The controller of a syringe pump must notice when its stepper motor stalls. An optical fork sensor is chosen; what is missing is the wheel that interrupts its beam.

All distances are from the motor's face and shaft axis. The shaft is 5 mm across, with a 0.5 mm flat that starts 2.5 mm out. The mounting plate ends at 2 mm and a pulley begins at 10.9 mm. The fork's slot is 3 mm wide, centred 8 mm out; its floor lies 17.5 mm from the axis and its beam 13.5 mm. One motor turn feeds the plunger 0.44 mm, and a stall must show within 0.05 mm. Top speed is 360 rpm, in a dry case. We build 1,000 pumps a year with one wheel each.

A stall within 0.05 mm needs at least nine pulses a turn. I drill 20 holes, which gives one for each 0.022 mm. They are 2.2 mm across on a 27 mm circle, where the beam passes, and the metal between them is about as wide as the holes, so light and dark last equally long.

The disc is 32 mm across, 1.5 mm short of the slot's floor. At 1 mm thick it has 1 mm of air on each side.

A 12 mm hub, 5 mm long, puts the disc at the right distance when it starts 2.5 mm from the motor. It has 3.5 mm of wall for an M3 set screw onto the flat. The whole fits before the pulley.

Hub and disc are turned from aluminium bar in one chucking, so the disc runs true to the bore, and the holes are drilled afterwards.

CAD program (CadQuery, mm):

```python
"""Encoder wheel. z = 0 is the hub's end, 2.5 mm out from the motor's face; +z points away from the motor."""

import cadquery as cq

SHAFT_D = 5
WHEEL_D = 32
WHEEL_T = 1
WHEEL_HUB_D = 12
WHEEL_HUB_L = 5
WHEEL_HOLES, WHEEL_HOLE_D, WHEEL_PCD = 20, 2.2, 27

wheel = (
    cq.Workplane("XY")
    .circle(WHEEL_HUB_D / 2)
    .extrude(WHEEL_HUB_L)
    .faces(">Z")
    .workplane()
    .circle(WHEEL_D / 2)
    .extrude(WHEEL_T)
    .faces(">Z")
    .workplane()
    .hole(SHAFT_D)
    .faces(">Z")
    .workplane(origin=(0, 0, 0))
    .polarArray(WHEEL_PCD / 2, 0, 360, WHEEL_HOLES)
    .hole(WHEEL_HOLE_D)
)

screw_hole = (
    cq.Workplane("YZ", origin=(0, 0, WHEEL_HUB_L / 2))
    .circle(3 / 2)
    .extrude(WHEEL_HUB_D)
)

result = wheel.cut(screw_hole)
```
